Front body panel of a toy car, which folds over to become a robot's chest. 100,000 a year.

Datum: on the road below the middle of the front axle; x left, y back, z up.

- Hinge along x at y −11, z 19: fixed 3 mm steel journals from x ±11.1 to ±13.55. It folds 115° and stays put by friction. In the car, a fixed ledge under the heel of each hanger stops it: top at z 17.4, y −7.4 to −4.1, x ±11.1 to ±13.5.
- Wheels: 30 mm, centred at y 0, z 15, inner faces at x ±33.
- Door links: each hangs on a rivet pressed in from below at x ±29.5, y −7, z 25.4; knurled shank 2.5 × 5.5 mm.
- Grille: two posts for 2.2 × 8 tapping screws, ending at y −25, at x ±18, z 12.5. Its side fins stand in notches in this panel's lower edge: x ±35.3 to ±40.3, y −30.6 to −18.2, up to z 14.4.
- Lamps: 0.55 mm deep in the surface, between x 29 and 35, y −38 and −18.
- Roof cowl: half-width 8 at y −28, 10.7 at −15.6, 30 at 0. The robot's neck uses the same opening.
- Doors begin at y 0.3.

Most of this part is visible skin, so I mould it in ABS, 1.6 mm thick, with the parting along its rim and the pull upwards. Everything underneath then has to come out downwards.

Two hangers, 2.2 mm thick, reach down to the hinge. Their 2.94 mm holes are 0.06 tight on the journals, which gives the friction; they lie across the pull and need side pins. Each door rivet gets a 5.4 mm boss with a 2.46 mm hole, which leaves almost 1.5 mm of wall. The tabs for the grille's screws are slotted open at the bottom, so they need no slide.

The wheel arches have a radius of 16.2 mm, 1.2 more than the wheel. Lamp recesses are 0.6 mm deep, which leaves 0.05 for adhesive. The notch for the cowl keeps a gap of 0.3 to 0.4 mm, which widens upwards with the draft.

The part in CadQuery (millimetres):

```python
"""Bonnet."""

import math
import cadquery as cq

WALL = 1.6
LUG_DRAFT = 0.6
SEAM = 0.3
PLAY = 0.15  # at each side of a tongue, and round an inlay
JOURNAL_FRICTION = 0.06
BOND = 0.05
LEAD_IN = 0.3
RIVET = 2.5
RIVET_HOLE = RIVET - 0.04
CHEST_JOURNAL = 3
RIVET_SHANK = 5.5
WHEEL = 30
TRACK_IN = 33
ARCH = 32.4
AXLE_Z = WHEEL / 2
SPINE_Z = 14
CHEST = (5, 11)  # chest and neck fold about one axis
EYE = 3
CHEEK_OUT = 11.2
BONNET_NET = [
    [(0, -46.5, 15.6), (9, -44, 16.3), (17.5, -38.7, 17.6), (25.5, -33.5, 19), (28, -36, 11), (32.5, -35, 10), (36, -33.5, 4.5)],
    [(0, -39, 20.5), (9, -37.5, 20.5), (17, -33, 21.3), (24.5, -28.7, 22.8), (29, -31.5, 21), (34, -30, 20), (38.5, -27, 4.5)],
    [(0, -30, 24.9), (8.6, -29, 25), (17, -25.5, 25.7), (24.5, -22, 26.8), (30, -24, 27.5), (36, -22, 26.5), (40.5, -19, 7)],
    [(0, -22, 28.2), (9.5, -21, 28.2), (18, -17, 29.3), (26, -12, 31), (32, -12.5, 32.5), (38, -12, 31), (41.1, -11, 9)],
    [(0, -13, 31.6), (10.5, -12, 31.6), (19, -7, 33), (27.5, -0.3, 34.6), (33.5, -0.3, 35.3), (39, -0.3, 33.6), (41.4, -0.3, 12)],
]
BONNET_STEP = [(10.4, -29.6), (23.2, -22.6), (23.6, -19.5), (12.5, -20)]
BONNET_PANEL_HALF = [(8, -27.6), (8.6, -42.8), (0, -45)]
LAMP = [(29.3, -38), (31.4, -38), (33.4, -29.6), (34.8, -18), (33.6, -18), (29.1, -28)]
LAMP_Z = 12.5
LAMP_SEAT = 0.6
SIDE_NOTCH = [(-31.4, 0), (-30.4, 12), (-26.5, 15), (-17.8, 7.9), (-14, 7.9), (-14, 0)]
CHEST_LUG, CHEST_HEEL = 2.2, 5.5
HANGER = [(2.6, -1.5), (CHEST_HEEL, -1.5), (CHEST_HEEL, 4), (-2.6, 11.1), (-5.2, 10.4), (-12, 8.5)]  # about the chest's pin
GRILLE_SCREW, GRILLE_TAB_Y = (18, 12.5), -25
TAB_SIDE = [(3.9, 17.5), (3.5, -2.6), (1.3, -2.6), (1.2, 1.2, 1)]  # half of the slotted tab round a grille screw
COWL = [(21, -10.3, 25), (30.2, -0.3), (25.7, 18)]
ROOF_HALF = [(8, -28.2), (10.7, -15.6), *COWL, (21.3, 35), (20, 54, 80), (20.3, 67.7)]
DOOR_ROOT, DOOR_ROOT_Z, DOOR_BOSS = (29.5, -7), 25.4, 5.4
TOP, SIDE, FRONT = cq.Plane.named("XY"), cq.Plane.named("YZ"), cq.Plane.named("XZ")
CAR_CHEST = (-CHEST[1], CHEST[0] + SPINE_Z)
CHEST_LUG_IN, CHEST_LUG_OUT = CHEEK_OUT + PLAY, CHEEK_OUT + PLAY + CHEST_LUG


def mirrored(half):
    """A whole outline from its half."""
    return [*half, *((-p[0], *p[1:]) for p in reversed(half) if p[0])]


def flipped(points, side):
    return [(side * p[0], *p[1:]) for p in points]


def shifted(points, du, dv):
    return [(p[0] + du, p[1] + dv, *p[2:]) for p in points]


def lobe(before, centre, radius, after):
    """Corners that lead an outline from one point anticlockwise round an eye to the next."""
    def touch(point, way):
        du, dv = point[0] - centre[0], point[1] - centre[1]
        return math.atan2(dv, du) + way * math.acos(radius / math.hypot(du, dv))

    start = touch(before, 1)
    step = (touch(after, -1) - start) % math.tau / 4
    reach = radius / math.cos(step)
    return [before, *((centre[0] + reach * math.cos(start + k * step), centre[1] + reach * math.sin(start + k * step), radius) for k in (1, 3)), after]


def sketch(plane, points, height=0, inset=0):
    """A closed outline with its corners rounded, set in all round by inset."""
    spots = [cq.Vector(p[0], p[1]) for p in points]
    hand = math.copysign(1, sum(a.cross(b).z for a, b in zip(spots, spots[1:] + spots[:1])))
    corners = []
    for k, spot in enumerate(spots):
        come, go = (spot - spots[k - 1]).normalized(), (spots[(k + 1) % len(spots)] - spot).normalized()
        turn = math.atan2(come.cross(go).z, come.dot(go))
        tip = spot + cq.Vector(0, 0, hand).cross(come + go) * (inset / (1 + come.dot(go)))
        if len(points[k]) == 2:
            corners.append([tip])
            continue
        radius = max(points[k][2] - inset * hand * math.copysign(1, turn), 0.2)
        leg = radius * math.tan(abs(turn) / 2)
        corners.append([tip - come * leg, tip + (go - come).normalized() * (radius / math.cos(turn / 2) - radius), tip + go * leg])
    last = corners[-1][-1]
    path = cq.Workplane(plane).workplane(offset=height).moveTo(last.x, last.y)
    for corner in corners:
        if (corner[0] - last).Length > 1e-5:
            path = path.lineTo(corner[0].x, corner[0].y)
        if len(corner) == 3:
            path = path.threePointArc((corner[1].x, corner[1].y), (corner[2].x, corner[2].y))
        last = corner[-1]
    return path.close()


def slope(degrees):
    return math.tan(math.radians(degrees))


def prism(plane, points, start=-200, end=200, draft=0, inset=0):
    """An outline extruded from start to end, narrowing by the draft."""
    if draft:
        levels = [(start, inset), (end, inset + abs(end - start) * slope(draft))]
        return cq.Workplane(obj=cq.Solid.makeLoft([sketch(plane, points, *level).val() for level in levels], True))
    return sketch(plane, points, start, inset).extrude(end - start)


def section(plane, centre, along):
    """The plane through centre with x along a direction and y along the given plane's normal."""
    return cq.Plane(plane.toWorldCoords(centre), along, along.cross(plane.zDir))


def bore(plane, centre, diameter, mouth, floor, reach=0.6):
    """A bore with a lead-in at its mouth, carried on outward by reach."""
    out = math.copysign(1, mouth - floor)
    r = diameter / 2
    return (
        cq.Workplane(section(plane, centre, plane.xDir))
        .polyline([(0, floor), (r, floor), (r, mouth - out * LEAD_IN), (r + LEAD_IN, mouth), (r + LEAD_IN, mouth + out * reach), (0, mouth + out * reach)])
        .close()
        .revolve(360, (0, 0, 0), (0, 1, 0))
    )


def lug(plane, points, one, other, centre):
    """A plate between two heights, true at centre, whose faces close in downward."""
    low, high = sorted((one, other))
    lean = 45 * slope(LUG_DRAFT)
    across = section(plane, centre, cq.Vector(0, 0, -1))
    return prism(plane, points).intersect(prism(across, [(-45, low - lean), (45, low + lean), (45, high - lean), (-45, high + lean)]))


def net_offset(net, depth):
    """A net of points moved along its normals, mitred at the creases."""
    grid, moved = [[cq.Vector(*p) for p in row] for row in net], []
    for i, row in enumerate(grid):
        moved.append([])
        for j, point in enumerate(row):
            along = grid[min(i + 1, len(grid) - 1)][j] - grid[max(i - 1, 0)][j]
            normals = [(row[k + 1] - row[k]).cross(along).normalized() for k in (j - 1, j) if 0 <= k < len(row) - 1]
            moved[-1].append(point + (normals[0] + normals[-1]) * (depth / (1 + normals[0].dot(normals[-1]))))
    return moved


def skin(net, outer=0, inner=-WALL):
    """A creased panel between two offsets of a net; without inner, all that lies between it and the ground."""
    above = net_offset(net, outer)
    below = [[cq.Vector(p.x, p.y, -5) for p in row] for row in above] if inner is None else net_offset(net, inner)
    rings = [a + b[::-1] for a, b in zip(above, below)]
    stations = [sum(p[1] for p in row) / len(row) for row in net]
    creases = [cq.Edge.makeSpline(list(column), parameters=stations) for column in zip(*rings)]
    faces = [cq.Face.makeRuledSurface(a, b) for a, b in zip(creases, creases[1:] + creases[:1])]
    for a, b in ((above[0], below[0]), (above[-1], below[-1])):
        faces += [cq.Face.makeRuledSurface(cq.Edge.makeLine(a[j], a[j + 1]), cq.Edge.makeLine(b[j], b[j + 1])) for j in range(len(a) - 1)]
    return cq.Workplane(obj=cq.Solid.makeSolid(cq.Shell.makeShell(faces)).fix())


def bonnet_net():
    return [[*flipped(row[:0:-1], -1), *row] for row in BONNET_NET]


def cowl_notch():
    """The opening in the bonnet that takes the roof's cowl in the car, and the neck in the robot."""
    return prism(TOP, mirrored(ROOF_HALF), CAR_CHEST[1], 40, -LUG_DRAFT, 0.05 - SEAM)


def over_hangers():
    y, z = CAR_CHEST
    return cowl_notch().intersect(
        prism(SIDE, [(y + 8, z + 1), (y + CHEST_HEEL, z + 1), (y + 2, z + 2.8), (y - 7, z + 9.2), (y - 7, 40), (y + 8, 40)], -20, 20)
    )


net = bonnet_net()
hanger = shifted([*lobe(HANGER[-1], (0, 0), EYE, HANGER[0]), *HANGER[1:-1]], *CAR_CHEST)
tab = shifted(mirrored(TAB_SIDE), *GRILLE_SCREW)

bonnet = skin(net)
below, raised, sunk = skin(net, -WALL / 2, None), skin(net, 0.6, -WALL / 2), skin(net, 1, -LAMP_SEAT)

# panel, steps, lamp seats, grille tabs and door bosses
bonnet = bonnet.union(raised.intersect(prism(TOP, mirrored(BONNET_PANEL_HALF))))
boss_height = 36 - DOOR_ROOT_Z
for side in (1, -1):
    boss = cq.Solid.makeCone(
        DOOR_BOSS / 2,
        DOOR_BOSS / 2 + boss_height * slope(LUG_DRAFT),
        boss_height,
        cq.Vector(side * DOOR_ROOT[0], DOOR_ROOT[1], DOOR_ROOT_Z),
    )
    bonnet = (
        bonnet.union(raised.intersect(prism(TOP, flipped(BONNET_STEP, side))))
        .cut(sunk.intersect(prism(TOP, flipped(LAMP, side), LAMP_Z - BOND, 36, -LUG_DRAFT, -PLAY)))
        .union(below.intersect(lug(FRONT, flipped(tab, side), -GRILLE_TAB_Y - WALL, -GRILLE_TAB_Y, GRILLE_SCREW)))
        .union(below.intersect(cq.Workplane(obj=boss)))
    )

# wheel arches
for side in (1, -1):
    bonnet = bonnet.cut(
        cq.Workplane("YZ", origin=(side * TRACK_IN, 0, AXLE_Z)).circle(ARCH / 2).extrude(side * (50 - TRACK_IN))
    )
bonnet = bonnet.cut(prism(SIDE, [(-ARCH / 2 - 0.3, 0), (-ARCH / 2, AXLE_Z), (5, AXLE_Z), (5, 0)]))

# cowl opening and rear seam
bonnet = bonnet.cut(cowl_notch()).cut(
    cq.Workplane("XY", origin=(0, -SEAM - 0.05, 0)).box(100, 10, 200, centered=(True, False, True))
)

# side notches, chest hangers and door rivets
for side in (1, -1):
    bonnet = (
        bonnet.cut(prism(SIDE, SIDE_NOTCH, side * 30, side * 50))
        .union(lug(SIDE, hanger, side * CHEST_LUG_IN, side * CHEST_LUG_OUT, CAR_CHEST).cut(over_hangers()))
        .cut(bore(TOP, (side * DOOR_ROOT[0], DOOR_ROOT[1]), RIVET_HOLE, DOOR_ROOT_Z, DOOR_ROOT_Z + RIVET_SHANK))
    )

# chest journals
for side in (1, -1):
    bonnet = bonnet.cut(
        bore(SIDE, CAR_CHEST, CHEST_JOURNAL - JOURNAL_FRICTION, side * CHEST_LUG_OUT, side * (CHEST_LUG_IN - 1))
    )

result = bonnet
```
